- Covers the parachute launcher in a drone's roof, flush with it, and must fly off when the launcher fires.
- Datum: x from the middle plane, y with the nose to −y, z from the ground.
- Opening: 76 mm wide at y = −150 and 96 mm at y = 46. The roof is level at z = 414 behind y = −45, and falls to 398 at y = −150.
- A ledge 1.5 mm wide runs round the opening, 1.6 mm below the surface. Its collar ends 15 mm below the roof and can be gripped there.
- The launcher, 72 mm wide, stands from y = −144 to 44, up to z = 395.5.
- Must hold against 30 N of suction, and let go below 150 N.
- Warm air from the electronics must escape here; a 70 x 14 mm mesh is at hand against rain.
- Sun and showers; 30 a year.

The hatch has to be a lid and a fuse at once, so the hooks get most of the thought. I print it in PA12, which flexes well and needs no mould for 30 pieces.

The panel is 1.6 mm thick, bent along the roof's crease, with 0.3 mm of play round the edge. It rests on the ledge.

Four hooks, 16 mm wide and 1.8 mm thick, reach down inside the collar and catch its lower edge. Bending one back 0.65 mm over its free 13.3 mm takes about 11 N. Its barb has a ramp that moves 0.8 mm sideways for 0.6 mm of lift, so with a little friction a pull of roughly twice that frees it. Four hooks let go at about 90 N, between the two limits; a pull test should confirm this. The hooks stand at y = −90 and 20, where the opening is wide enough for them to pass beside the launcher.

A 60 x 4 mm slot in the level part is the vent, and the mesh covers it from inside.

CAD program (build123d, mm):

```python
"""Parachute hatch. The middle of the roof, with its vent. It lies flush; its four hooks let go at about 90 N, and the launcher throws it off."""

import functools
import itertools
from build123d import *

ARM_Z = 300
ARM_H = 45
PLATE_T = 2
SADDLE_FLOOR = 3
UPPER_Z = ARM_Z + ARM_H / 2 + SADDLE_FLOOR
UPPER_TOP = UPPER_Z + PLATE_T
SKIN = 1.6
SEAM_Z = 277
ROOF_Z = 414
SEAM = [(87, -158), (126, -30), (126, 60), (87, 205)]
CHIN, BROW = (24, -219, 289), (24, -246, 364)
LAMP_CORNERS = [(58, -219, 357), (92, -168, 373), (95, -172, 332)]
FOREHEAD, CROWN, CREST, TAIL_ROOF = (38, -150, 398), (42, -45, ROOF_Z), (52, 100, ROOF_Z), (55, 222, 386)
CANOPY = [CHIN, BROW, *LAMP_CORNERS, FOREHEAD, CROWN, CREST, (102, -60, 391), (104, 60, 398), (135, -30, 329), (135, 60, 329),
          TAIL_ROOF, (95, 205, 332), (55, 240, 345), *[(x, y, SEAM_Z) for x, y in SEAM]]
SHELL_PLAY = 0.3
VENT_Y, VENT_SIZE = -28, (60, 4)
HATCH_EDGE, HATCH_LEDGE, HATCH_GRIP, HATCH_HOOK_Y = [FOREHEAD[:2], (48, 46)], 1.5, 15, (-90, 20)  # along the roof's creases
HATCH_HOOK = (16, 1.8)
HOOK_BARB, HOOK_PLAY, HATCH_RAMP = 0.8, 0.15, 0.6


def both_sides(points):
    """Points on the +x side, then their mirror images: a closed outline."""
    return [*points, *[(-x, *rest) for x, *rest in reversed(points)]]


def inset(points, by):
    """The corners of a convex outline, moved in by a margin."""
    corners, moved = [Vector(p) for p in points], []
    for before, at, after in zip(corners[-1:] + corners, corners, corners[1:] + corners[:1]):
        a, b = (before - at).normalized(), (after - at).normalized()
        moved.append(tuple(at + (a + b) * (by / a.cross(b).length))[:2])
    return moved


def facets_round(corners):
    """The facets of the convex body that has these corners."""
    points, found = [Vector(c) for c in corners], {}
    for a, b, c in itertools.combinations(points, 3):
        normal = (b - a).cross(c - a)
        for n in (normal.normalized(), -normal.normalized()) if normal.length > 1 else ():
            if all(n.dot(p - a) < 1e-6 for p in points):
                found[tuple(round(v, 4) for v in n)] = Plane(a, z_dir=n)
    return list(found.values())


def crystal(facets, wall=0):
    """A block trimmed to its facets, or to a wall's thickness inside them."""
    with BuildPart() as block:
        Box(1500, 1500, 1500)
        for plane in facets:
            split(bisect_by=plane.offset(-wall), keep=Keep.BOTTOM)
    return block.part


def slope(low, high, along):
    """The plane of a facet that lies across the middle, so far from its first edge; y runs to its second edge, z outward."""
    start, run = Vector(0, *low[1:]), Vector(0, high[1] - low[1], high[2] - low[2]).normalized()
    across = Vector(1 if Vector(1, 0, 0).cross(run).dot(start - HEART) > 0 else -1, 0, 0)
    return Plane(start + run * along, x_dir=across, z_dir=across.cross(run))


def hatch_hook(y, side):
    """On the roof, at the edge of the hatch's ledge: x outward."""
    roof = min(ROOF, key=lambda plane: plane.intersect(Axis((0, y, 0), (0, 0, 1))).Z)
    a, b = [roof.intersect(Axis((side * x, edge_y, 0), (0, 0, 1))) for x, edge_y in inset(both_sides(HATCH_EDGE), HATCH_LEDGE)[:2]]
    return Plane(a + (b - a) * ((y - a.Y) / (b.Y - a.Y)), (b - a).cross(roof.z_dir) * side, roof.z_dir).location


HEART = Vector(0, 0, ARM_Z)
ROOF = [Plane.XY.offset(ROOF_Z), slope(FOREHEAD, CROWN, 0)]


def outline(points, radius=0, on=Plane.XY):
    with BuildSketch(on) as sketch:
        anticlockwise = sum(a[0] * b[1] - a[1] * b[0] for a, b in zip(points, [*points[1:], points[0]])) > 0
        Polygon(*(points if anticlockwise else points[::-1]), align=None)
        if radius:
            fillet(sketch.vertices(), radius)
    return sketch.sketch


def snap_hooks(size, reach, root, grip, places, ramp=0):
    """Hooks that hang from z = root, pass an edge at x = reach and catch behind it at z = -grip: on a square ledge, or on a ramp that lets go at a pull."""
    (width, thickness), front, ledge = size, reach - HOOK_PLAY, -grip + (0.1 if ramp else -0.1)
    back, barb = front - thickness, [(front + HOOK_BARB, ledge - ramp - 0.6), (front + HOOK_BARB, ledge - ramp), (front, ledge)]
    for place in places:
        extrude(outline([(back, root), (back, -grip - 3.2), (front - 0.2, -grip - 3.2), *barb, (front, root)], on=Plane(place * Plane.XZ.location)), width / 2, both=True)


@functools.cache
def canopy_facets():
    return facets_round(both_sides(CANOPY))


@functools.cache
def canopy_body(wall=0):
    return crystal(canopy_facets(), wall)


def over_launcher(margin):
    """An upright prism on the hatch's outline, drawn in by a margin."""
    with BuildPart() as prism:
        extrude(outline(inset(both_sides(HATCH_EDGE), margin), on=Plane.XY.offset(UPPER_TOP)), ROOF_Z)
    return prism.part


with BuildPart() as hatch:
    add(canopy_body())
    add(canopy_body(SKIN), mode=Mode.SUBTRACT)
    add(over_launcher(SHELL_PLAY), mode=Mode.INTERSECT)
    with BuildSketch(Plane((0, VENT_Y, ROOF_Z))):
        SlotOverall(*VENT_SIZE)
    extrude(amount=-2 * SKIN, mode=Mode.SUBTRACT)
    snap_hooks(HATCH_HOOK, 0, -SKIN / 2, HATCH_GRIP, [hatch_hook(y, side) for y in HATCH_HOOK_Y for side in (1, -1)], HATCH_RAMP)

result = hatch.part
```
